- Provides metal that can be cut away to balance a 0.24 kg rotor running at up to 4000 rpm. One ring is needed at each end of the rotor, so 20,000 a year.
- Sits on a shaft seat of 12.03 h5, against the end of a steel core 18.85 mm across.
- Around that core is a permanent-magnet ring, 19 mm inside and 24.4 mm outside, ending level with it. The ring must not draw off its flux.
- The finished rotor is 25 mm across and passes through a 26 mm stator bore.
- It must stay put at speed and at 150 °C.

Steel here would bridge the magnet's end and leak flux, so the ring is brass. C360 also cuts cleanly, both on the lathe and when the rotor is balanced.

At 22 mm across, the ring stays inside the rotor's 25 mm outline, yet overlaps the magnet's end face by 1.5 mm all round and so stops it endwise. It is 2 mm thick. A flat-bottomed 3 mm hole, 1.5 mm deep at 9 mm radius, removes 0.09 g, or 0.8 g mm. A few such cuts at each end correct a rotor of this size.

The bore is 12 H6, pressed on the shaft by 0.01 to 0.03 mm. At 150 °C brass outgrows the steel by about 12 × 8.5e-6 × 130 = 0.013 mm, so the loosest fits also rely on glue against the core's end. Bore and outside are turned in one holding before parting off, so the ring adds little unbalance of its own. All edges are broken by 0.3 mm.

CAD program (CadQuery, mm):

```python
"""Balance ring."""

import cadquery as cq

RING_D, RING_T, RING_EDGE = 22, 2, 0.3
ROTOR_SEAT_D = 12

ring = (
    cq.Workplane("XY")
    .circle(RING_D / 2)
    .circle(ROTOR_SEAT_D / 2)
    .extrude(RING_T)
    .faces("|Z")
    .edges()
    .chamfer(RING_EDGE)
)

result = ring
```
